Design the insulator through which three 600 V stabs leave a steel box and enter a busway outlet. Datum: box back face z = 0, middle stab axis x = y = 0, y downward.

Stabs stand at x = 0 and ±46. At z = 26 each has two cross bolts at y = ±11, reaching 12.7 mm to one side and 16.3 mm to the other. Fingers 40 mm high and up to 20 mm across the pair run out from there. They grip a bar 6.35 x 50 mm that ends at z = 59. The outer bars arrive flat at y = -44, out to x = ±93 at z = 6.

The back has a window 244 x 126 mm, centred at y = -12. Screw holes for 6.3 mm screws are at x = ±133, y = -65 and 35. The busway's face is at z = 71, and stabs must be shrouded until 12 mm inside it. A fault pulls neighbouring stabs with 11 N/mm. We build 1,000 a year.

Bolts of neighbouring stabs come within 46 - 29 = 17 mm, too little air for 600 V. So each joint gets its own cell, with 3 mm walls at x = ±23. The three cells share one moulding in BMC, which resists tracking and holds its shape when warm.

The cell block is 212 x 96 mm and 42 mm high, set 12 mm above the stab axis. That takes in the outer bars at x = ±93 and y = -44. A 5 mm flange, 288 x 140 mm, covers the window and takes the four screws.

From the block, three sleeves run to z = 83, 12 mm past the busway's face. Each is 31 x 58 mm outside. The 23 x 43 mm bore passes the fingers. Grooves 7.55 mm wide at its top and bottom take the bar's edges from z = 37 to its end, and brace it against the fault's pull. Draft runs from 0.6 degrees in the bores to 2 degrees on the block.

The model, in CadQuery:

```python
"""Stab base. A cell for each phase's joint, and a sleeve that shrouds each stab all round until it is 12 inside the outlet."""

import cadquery as cq


def both(xs, ys):
    """A pattern that is mirrored about x = 0."""
    return [(s * x, y) for s in (1, -1) for x in xs for y in ys]


BACK = 466
CLEAR = 6.6
BUS_FACE = 537
STABS = (-46, 0, 46)
BAR_T = 6.35
FOOT_FLOOR = 5
STAB_Y = BACK + 26
STAB_Z = 384
STAB_W = 40
TAB_W = 50
STAB_SCREWS = both([133], [STAB_Z - 35, STAB_Z + 65])


def rounded(width, height, r):
    """A rectangle with rounded corners."""
    return cq.Sketch().rect(width, height).vertices().fillet(r).reset()


depth, wall, reach = STAB_Y - BACK + 11, 4, BUS_FACE - BACK + 12

foot = (
    cq.Workplane("XY", origin=(0, -14, 0))
    .placeSketch(rounded(288, 140, 6))
    .extrude(FOOT_FLOOR, taper=1)
)
housing = (
    cq.Workplane("XY", origin=(0, -12, 0))
    .placeSketch(rounded(212, 96, 8))
    .extrude(depth + FOOT_FLOOR, taper=2)
)
cells = (
    rounded(212 - 2 * wall, 96 - 2 * wall, 4)
    .rarray(STABS[2], 1, 2, 1)
    .rect(3, 96, mode="s")
    .reset()
)
body = (
    foot.union(housing)
    .copyWorkplane(cq.Workplane("XY", origin=(0, -12, 0)))
    .placeSketch(cells)
    .cutBlind(depth, taper=2)
)

sleeve = (
    cq.Workplane("XY", origin=(0, 0, depth + FOOT_FLOOR))
    .placeSketch(rounded(31, TAB_W + 8, 4))
    .extrude(reach - depth - FOOT_FLOOR, taper=1)
)
for x in STABS:
    body = body.union(sleeve.translate((x, 0, 0)))

for width, height in ((23, STAB_W + 3), (BAR_T + 1.2, TAB_W + 1.5)):  # its grooves brace the line bar against the pull of a fault
    body = (
        body.copyWorkplane(cq.Workplane("XY", origin=(0, 0, depth)))
        .rarray(STABS[2], 1, 3, 1)
        .rect(width, height)
        .cutBlind(reach - depth, taper=0.6)
    )

result = (
    body.copyWorkplane(cq.Workplane("XY"))
    .pushPoints([(x, STAB_Z - z) for x, z in STAB_SCREWS])
    .circle(CLEAR / 2)
    .cutBlind(FOOT_FLOOR)
)
```
